The top of a regulator's hand knob is open, showing the lock nut that holds it. Close it with a cover that pushes on without tools and can be prised off with a blade, through a notch in the knob's rim.

The datum is a narrow ledge inside the knob, 0.7 mm wide. Above it the mouth is 48.7 mm across and 3 mm deep. On the axis a stud reaches 3.5 mm above the datum, with an M6 lock nut round it. Under the nut is a steel washer, 18 mm across and 1.6 thick, with its underside 6.5 mm below the datum. The hub beneath the washer is 16 mm across and widens to 18 mm at 15 mm down. Gloved hands lean on the cover. 3,000 a year, so each should cost cents.

The washer's rim is the only thing to hold on to, so two legs reach down and snap over it. Each is about 10 mm wide and 1.6 thick above the washer, with a 0.5 mm catch. The free length is about 10 mm, so snapping on strains the polyamide by about 1%. A tapered tip spreads the legs going on. The catches slope at 45 degrees, so they draw the cover down and also let go when it is prised.

The cover is 48.3 mm across, with 0.2 mm of play all round, and its rim rests on the ledge. The top is a 2 mm shell, domed by 3 mm. That stiffens it against a hand and leaves 0.5 mm above the stud.

Injection moulding gives shell, legs and catches in one shot. The walls have draft, and one slide forms the catches.

The part in CadQuery (millimetres):

```python
"""Cap."""

from math import radians, tan
import cadquery as cq

RING_Z = 38
RING_H = 46.5
BONNET_H = 36
BONNET_Z = RING_Z + RING_H
BUSH_L = 7
BUSH_HEAD = 4
SCREW_PITCH = 1.25
TURNS = 6
IDLE_TURNS = 1
DRIVE_H = 11
HUB_H = DRIVE_H + 0.5  # so that the nut clamps the knob
WASHER_D = 18
WASHER_H = 1.6
TRAVEL, IDLE = TURNS * SCREW_PITCH, IDLE_TURNS * SCREW_PITCH
BUSH_Z = BONNET_Z + BONNET_H
SCREW_Z = BUSH_Z - BUSH_L - IDLE
SCREW_L = IDLE + BUSH_L + BUSH_HEAD + TRAVEL
WASHER_Z = SCREW_Z + SCREW_L + HUB_H
KNOB_Z = 96
KNOB_H = 57
DRAFT = 1
ROOT_FILLET = 1
CAP_D, CAP_RISE = 48.3, 3
CAP_H = 3
CAP_WALL = 2
CAP_PLAY = 0.2
LEG_T, LEG_W, CATCH, CATCH_PLAY, LEAD_IN = 1.4, 10, 0.5, 0.2, 2.5  # two legs of the cap snap over the washer's rim
CAP_Z = KNOB_H - CAP_H
CATCH_Z = WASHER_Z - KNOB_Z - CAP_Z
CAP_DOME = (CAP_D**2 / 4 + CAP_RISE**2) / (2 * CAP_RISE)


def taper(d0, d1, z0, z1):
    return cq.Workplane(obj=cq.Solid.makeCone(d0 / 2, d1 / 2, z1 - z0, pnt=cq.Vector(0, 0, z0)))


def catch_groove():
    """The washer's room between the cap's legs: ramps of 45 degrees draw the cap down, and let it be prised off."""
    r, top = WASHER_D / 2 + CATCH_PLAY, CATCH_Z + WASHER_H + CATCH_PLAY
    return (
        cq.Workplane("XZ")
        .polyline([
            (0, CATCH_Z - LEG_T),
            (WASHER_D / 2 - LEG_T, CATCH_Z - LEG_T),
            (r, CATCH_Z + CATCH_PLAY),
            (r, top),
            (r - LEG_T, top + LEG_T),
            (0, top + LEG_T),
        ])
        .close()
        .extrude(CAP_D, both=True)
        .mirror("YZ", union=True)
    )


r, lean, eaves = CAP_D / 2, CAP_H * tan(radians(DRAFT)), (CAP_D / 2 - CAP_WALL, CAP_H - CAP_WALL / 1.5)
leg_x, tip = WASHER_D / 2 - CATCH, CATCH_Z - CATCH - LEAD_IN

outline = (
    cq.Workplane("XY")
    .moveTo(0, CAP_H + CAP_RISE)
    .radiusArc((r, CAP_H), CAP_DOME)
    .lineTo(r - lean, 0)
    .lineTo(r - CAP_WALL + lean, 0)
    .lineTo(*eaves)
    .radiusArc((0, CAP_H + CAP_RISE - CAP_WALL), -CAP_DOME)
    .close()
)
section = (
    cq.Sketch()
    .face(outline.val())
    .vertices(cq.selectors.NearestToPointSelector((*eaves, 0)))
    .fillet(ROOT_FILLET)
    .reset()
)
cap = cq.Workplane("XZ").placeSketch(section).revolve(360, (0, 0, 0), (0, 1, 0))

leg_h = CAP_H + CAP_RISE - CAP_WALL - tip
spread = 2 * leg_h * tan(radians(0.6 * DRAFT))
leg = (
    cq.Workplane("XY", origin=(leg_x + LEG_T / 2, 0, tip))
    .rect(LEG_T, LEG_W)
    .workplane(offset=leg_h)
    .rect(LEG_T + spread, LEG_W + spread)
    .loft(ruled=True)
)
cap = (
    cap.union(leg)
    .union(leg.mirror("YZ"))
    .cut(taper(WASHER_D + 2 * CAP_PLAY, 2 * (leg_x - CAP_PLAY), tip, tip + LEAD_IN))
    .cut(catch_groove())
)

result = cap
```
